- Guards a floor scrubber's plastic rear cover where the suction hose's elbow goes in. Staff pull the elbow out to clear blockages and push it back, often with grit on it.
- Datum: the elbow's centre. The elbow is 38 mm across and enters almost square to a flat channel floor. Right outside the floor it bends down along the channel; the inside of the bend has a radius of 5 mm and runs out 4 mm off the floor.
- The flat floor runs 62 mm to one side of the centre, 28 mm to the other, and about 34 mm up. On the wide side it runs 33 mm down and then slants in. Its corners are rounded, by 29 mm on the wide side and by 21 mm on the other.
- The cover has one 4.5 mm hole for fixing, 40 mm toward the wide side and 17 mm up.
- The guard must not touch the elbow, which would wear its rubber.
- Dirty water drips on it.
- 1,500 a year.

Grit scratches plastic, so the guard is steel: 1.5 mm S235, laser cut flat and powder coated against the drips. It carries no load, and a flat plate needs no tool.

The elbow's hole is 43 mm, which leaves 2.5 mm round the 38 mm elbow, but only 1.5 mm at the bottom, where the elbow bends down past the plate's edge. Two M4 screws 32 mm apart, in 4.5 mm holes in plate and cover, let that hole move by 1.4 mm at most, so the guard stays clear of the elbow. A 41 mm hole would leave only 0.7 mm at the bottom, and on a single screw a turn of about 1° would close that.

The cover has a hole for the upper screw only. Its designer is asked for a second 4.5 mm hole, 40 mm toward the wide side and 15 mm down. Without it the plate can still turn onto the elbow.

The outline is 79 × 55 mm with 14 mm corners. It reaches 55 mm toward the screws and 24 mm the other way, so it stays at least 3 mm inside the flat floor. On the narrow side this leaves a rim of 2.5 mm beside the hole, the thinnest place. That is enough for a plate that lies on the cover.

The part in CadQuery (millimetres):

```python
"""Inlet plate, drawn flat.

The elbow's centre lies at x = -150, y = 505.8. The wide side is toward -x, up is +y, and the face at z = 1.5 lies on the cover.
"""

import cadquery as cq

CHANNEL_FLOOR = cq.Plane((0, 640, 200), (1, 0, 0), (0, -1, -0.055))
HOSE_X, INLET_Z = -150, 705
INLET_PLATE, INLET_SCREWS = (-205, -126, 678, 733, 14), [(-190, 722), (-190, 690)]  # two, so that the plate can't turn onto the elbow


def up(z):
    """The distance along the floor of the hose channel to a height z."""
    return (z - CHANNEL_FLOOR.origin.z) / CHANNEL_FLOOR.yDir.z


x0, x1, z0, z1, r = INLET_PLATE

result = (
    cq.Workplane("XY", origin=(x0, up(z0), 0))
    .box(x1 - x0, up(z1) - up(z0), 1.5, centered=False)
    .edges("|Z")
    .fillet(r)
    .faces(">Z")
    .workplane(origin=(0, 0, 0))
    .pushPoints([(HOSE_X, up(INLET_Z))])
    .hole(43)
    .faces(">Z")
    .workplane(origin=(0, 0, 0))
    .pushPoints([(x, up(z)) for x, z in INLET_SCREWS])
    .hole(4.5)
)
```
